- Joins a camera boom to the top of a stand's pole, and forms half of the boom's friction hinge.
- Datum: the pole's top end on its axis. The pole is a tube, 35 mm outside and 29 inside.
- The hinge's axis is horizontal. An M10 screw with a lock nut behind it clamps the boom with 5 kN over a 44 mm friction disc.
- The boom's end is 44 mm wide with a 22 mm radius. It points 45° up and forward and swings 20° each way.
- An 8 mm stop pin stands 13 mm from the hinge, toward the boom.
- Up to 19 Nm from the boom.
- The camera's 4 mm lead comes out at the back and goes down the pole.
- In plain sight, wiped daily; 60 a year.

A sleeve below and a flat tongue above do the job, so the head is turned to 45 mm across and then milled. The sleeve goes 40 mm down over the pole and is bonded, which leaves the pole's bore free for the lead. A 20 mm bore above it and a 12 mm hole at the back let the lead out.

The hinge is 50 mm above the pole. The tongue's face starts 25 mm below the hinge, so the boom's 22 mm end clears the shoulder by 3 mm. The face lies 6 mm to one side of the pole's axis, where the head is still 43 mm wide, nearly the full friction disc.

The tongue is 13 mm thick: 1.3 diameters of thread for the M10, and enough for the pin's 8 mm blind hole. Its back is milled flat as a seat for the lock nut. At its root, 43 mm wide at the face and 24 at the back, 19 Nm makes about 7.5 MPa. Chrome plating stands the wiping.

The part in CadQuery (millimetres):

```python
"""Pole head."""

import math
import cadquery as cq


def polar(radius, angle, centre=(0, 0)):
    return centre[0] + radius * math.cos(math.radians(angle)), centre[1] + radius * math.sin(math.radians(angle))


LEAD_IN = 0.5
TIGHT = 0.02
STOP_RADIUS = 13
BOOM_PIN = 8
POLE = (35, 3)
HEAD_LEAD_Z = 8
TONGUE_BACK = -19
POLE_HEAD = (45, 74, -6)
BOOM_HINGE = 50
BOOM_ANGLE = 45


def ream(plane, spots, diameter, depth):
    """Blind dowel holes, drilled a little deeper."""
    holes = plane.pushPoints(spots).circle(diameter / 2).extrude(-depth)
    drilled = plane.pushPoints(spots).circle(round(diameter - 0.2, 1) / 2).extrude(-(depth + 1.5))
    return holes.union(drilled)


def pole_head_blank():
    across, high, flat = POLE_HEAD
    outer, socket, bore = across / 2, (POLE[0] + 0.15) / 2, 20 / 2
    return (
        cq.Workplane("XZ")
        .polyline([
            (outer - LEAD_IN, -40),
            (outer, -40 + LEAD_IN),
            (outer, high - LEAD_IN),
            (outer - LEAD_IN, high),
            (0, high),
            (0, 15),
            (bore, 15),
            (bore, LEAD_IN),
            (bore + LEAD_IN, 0),
            (socket, 0),
            (socket, -40 + LEAD_IN),
            (socket + LEAD_IN, -40),
        ])
        .close()
        .revolve(360, (0, 0, 0), (0, 1, 0))
    )


def make_pole_head():
    across, high, flat = POLE_HEAD
    face = cq.Workplane("YZ", origin=(flat, 0, BOOM_HINGE))
    back = cq.Workplane("YZ", origin=(TONGUE_BACK, 0, BOOM_HINGE))
    side = cq.Workplane("XZ", origin=(0, 0, HEAD_LEAD_Z))
    return (
        pole_head_blank()
        .cut(face.rect(60, 50).extrude(30))
        .cut(back.rect(60, 50).extrude(-10))  # the lock nut's seat
        .cut(face.circle(10 / 2).extrude(-40))
        .cut(ream(face, [polar(STOP_RADIUS, 180 - BOOM_ANGLE)], BOOM_PIN - TIGHT, 8))
        .cut(side.circle(12 / 2).extrude(-across))  # the camera's lead
    )


result = make_pole_head()
```
